Cross member in the welded base of a palletizing robot. Datum: floor level, on the base's centreline; y runs across, z up.

- Stands on the floor and carries the deck, whose underside is at z = 151.
- Meets the side walls at y = ±371.
- Forms one side of a fork pocket. The pocket's 4 mm roof meets it with its underside at z = 92.
- In three of its four places, bars 20 wide and 55 high hang under the deck at y = ±110 and end against it. They may pull up with 3 kN at each of these two points.
- In one place sensor leads cross it at y = ±60, above the pocket roof, in grommets made for a 20 mm hole. All four pieces are to be alike.
- Dry indoor floor, sometimes mopped.
- 600 a year.

This piece is a wall and a beam at once: it stands under the deck and spans between the side walls when the bars pull up. A flat plate does both, so it is laser-cut from 4 mm S235, 742 x 151 mm, and welded along its edges. No bends are needed, since deck and pocket roof steady it.

The two 20 mm holes sit at z = 123, about midway between the top of the pocket roof at 96 and the deck at 151. That leaves 18 mm of plate above each hole.

The pull gives 3 kN × 261 mm = 783 N m between the bars. Through a hole the section modulus is about 11,300 mm³, so the stress is about 70 MPa, well under S235's yield even without counting the deck. The plate is symmetrical from left to right, so it may be turned back to front; only the holes must be at the top.

The part in CadQuery (millimetres):

```python
"""Web, drawn lying flat: x is the brief's y, y is the brief's z with the floor at 0, and z is the plate's thickness."""

import cadquery as cq

BASE_Y = 375
BASE_H = 155
PLATE = 4
WALL_H = BASE_H - PLATE
WAY_Y = 60
WAY_Z = 123
WAY_D = 20
SIDES = (-1, 1)

WALL_Y = BASE_Y - PLATE

result = (
    cq.Workplane("XY")
    .rect(2 * WALL_Y, WALL_H)
    .extrude(PLATE)
    .translate((0, WALL_H / 2, 0))
    .cut(
        cq.Workplane("XY")
        .pushPoints([(s * WAY_Y, WAY_Z) for s in SIDES])
        .circle(WAY_D / 2)
        .extrude(PLATE)
    )
)
```
